We need the pin that joins a deck-lift crank to its tie channel. The channel is 46 mm wide outside, with 3 mm flanges and a 12.3 mm hole in each. Between the flanges sits the crank's bush, 39 mm long with a 12 mm bore, and it turns about 87° on the pin each time the deck goes from its lowest to its highest cut.

If one crank jams, the pin carries an actuator's peak of 3,000 N, from the bush into both flanges. A mechanic must be able to take it out beside the machine, with the deck in place and without a press. Expect grease, grit and washing down. Four go into each mower, so 1,200 a year.

A plain headed pin with a spring clip comes out by hand, so that is the form. It is turned in C45, zinc plated.

The diameter is 11.9 mm, which leaves 0.1 mm for grease in the bush. The load reaches the flanges over a short bend: 1,500 N × 11.75 mm = 17.6 N m, or 107 MPa in the pin, which C45 carries easily.

From the head's underside to the groove is 46.5 mm, so the 46 mm channel has 0.5 mm of play and isn't pinched. The head is 20 mm across and 3 mm thick, and covers the 12.3 mm hole all round. The groove is 9 mm in diameter and 1.15 mm wide, for a standard 1.1 mm E-clip. Beyond it the pin runs on for 2.85 mm to back the clip, and ends in a 0.8 mm chamfer that finds the holes.

The model, in CadQuery:

```python
"""Tie pin."""

import cadquery as cq

PIN_D = 11.9
PIN_HEAD = (20, 3)
TIE_W = 46
TOP_GRIP = TIE_W + 0.5
STRUT_PIN_D = 7.9


def turned(profile):
    """A solid of revolution about Z through the points (diameter, z)."""
    return (
        cq.Workplane("XZ")
        .polyline([(d / 2, z) for d, z in profile])
        .close()
        .revolve(360, (0, 0, 0), (0, 1, 0))
    )


def ring(d, bore, length):
    return cq.Workplane("XY").circle(d / 2).circle(bore / 2).extrude(length)


CLIP_GROOVES = {PIN_D: (9, 1.15), STRUT_PIN_D: (6, 0.75)}  # DIN 6799


def pin_profile(d, length, head):
    return [(0, -length), (d - 1.6, -length), (d, 0.8 - length), (d, 0), (head[0], 0), (head[0], head[1] - 1.5), (head[0] - 3, head[1]), (0, head[1])]


grip = TOP_GRIP

groove, wide = CLIP_GROOVES[PIN_D]
result = turned(pin_profile(PIN_D, grip + 4, PIN_HEAD)).cut(
    ring(PIN_D + 2, groove, wide).translate((0, 0, -grip - wide))
)
```
